In a sewer crawler's slim sealed body, each side's motor turns one cross shaft. The shaft passes the drive to a spur gear and offers its outer end to a wheel. Positions are measured outward from the crawler's middle plane, in mm.

- Bevel wheel: bore 10, hub from 12.5 to 27; it pushes outward.
- Ball bearing 10 × 19 × 5, from 27 to 32.
- Spur gear: bore 11.98, from 32.5 to 41.
- Ball bearing 12 × 24 × 6, from 42 to 48; it takes the thrust.
- Lip seal for a 12 mm shaft, from 49 to 52, with sewage and grit outside.
- Wheel hub: bore 12, from 54 to 64, drawn on by an M5 screw.
- Torque: 9 N m either way, from the bevel wheel to the gear or the wheel hub.
- The other side's shaft faces this one, so stay beyond 5.
- All hubs can be slotted to suit.

The wet end and the seal's track call for a stainless steel that hardens, so I take 420, turned, then induction-hardened and ground on the seats and the track.

The shaft runs from 10 to 64. It is 10 mm thick up to 32 and 12 mm beyond, so the step bears on the inner bearing. A collar 15.5 mm round, from 41 to 42, stands between gear and outer bearing and hands the thrust to that bearing's inner ring.

The bevel wheel gets two 3 × 14 keyways. Each key carries 9 / 0.005 / 2 = 900 N on 1.2 × 11 mm, or 68 MPa. Counting only the 6.4 mm core between the keyways, torsion is 175 MPa. A circlip groove at 11.4 holds the wheel.

The gear's one 4 × 8 key sees up to 250 MPa, less what its light press carries; that needs a test. The outer end has two 4 × 10 keyways and an M5 thread 8.5 deep.

The part in CadQuery (millimetres):

```python
"""Drive axle."""

import math
import cadquery as cq

PITCH = {1.6: 0.35, 2: 0.4, 2.5: 0.45, 3: 0.5, 4: 0.7, 5: 0.8, 6: 1}
KEYWAY = {3: (1.8, 1.4), 4: (2.5, 1.8), 5: (3, 2.3)}
STUB_X = 64
GEAR_KEY_AT, BEVEL_KEY_AT, STUB_KEY_AT, TWIN_KEYS = 36.5, 20, 58.6, (0, 180)  # two keys share a side's torque
STUB_THREAD, BEVEL_HUB_X, CIRCLIP_GROOVE, GEAR_SEAT, JOURNAL_AT = 8.5, 12.5, 1.1, (32, 41), 42


def turned(*points):
    """A turned piece, from its half section through corners (diameter, z)."""
    section = [(d / 2, z) for d, z in points]
    return cq.Workplane("XZ").polyline(section).close().revolve(360, (0, 0), (0, 1))


def tapped(m, depth):
    """A blind thread, with its tap drill going two pitches deeper."""
    core, floor = m - PITCH[m], -depth - 2 * PITCH[m]
    return turned((0, 0), (m, 0), (m, -depth), (core, -depth), (core, floor), (0, floor - core / 2 * math.tan(math.radians(20))))


def shaft_keyway(d, width, length, z):
    return (
        cq.Workplane("YZ", origin=(d / 2 - KEYWAY[width][0], 0, z))
        .slot2D(length, width, 90)
        .extrude(width + 3)
    )


start, end = GEAR_SEAT
inner_end, groove = BEVEL_HUB_X - 2.5, BEVEL_HUB_X - CIRCLIP_GROOVE
inner_chamfer, stub_chamfer = 0.4, 0.6

axle = turned(
    (0, inner_end),
    (10 - 2 * inner_chamfer, inner_end),
    (10, inner_end + inner_chamfer),
    (10, groove),  # DIN 471 groove
    (9.6, groove),
    (9.6, BEVEL_HUB_X),
    (10, BEVEL_HUB_X),
    (10, start),
    (12, start),
    (12, end),
    (15.5, end),
    (15.5, JOURNAL_AT),
    (12, JOURNAL_AT),
    (12, STUB_X - stub_chamfer),
    (12 - 2 * stub_chamfer, STUB_X),
    (0, STUB_X),
)

axle = axle.cut(shaft_keyway(12, 4, 8, GEAR_KEY_AT))
for turn in TWIN_KEYS:
    axle = axle.cut(shaft_keyway(12, 4, 10, STUB_KEY_AT).rotate((0, 0, 0), (0, 0, 1), turn))
    axle = axle.cut(shaft_keyway(10, 3, 14, BEVEL_KEY_AT).rotate((0, 0, 0), (0, 0, 1), turn))
axle = axle.cut(tapped(5, STUB_THREAD).translate((0, 0, STUB_X)))

result = axle
```
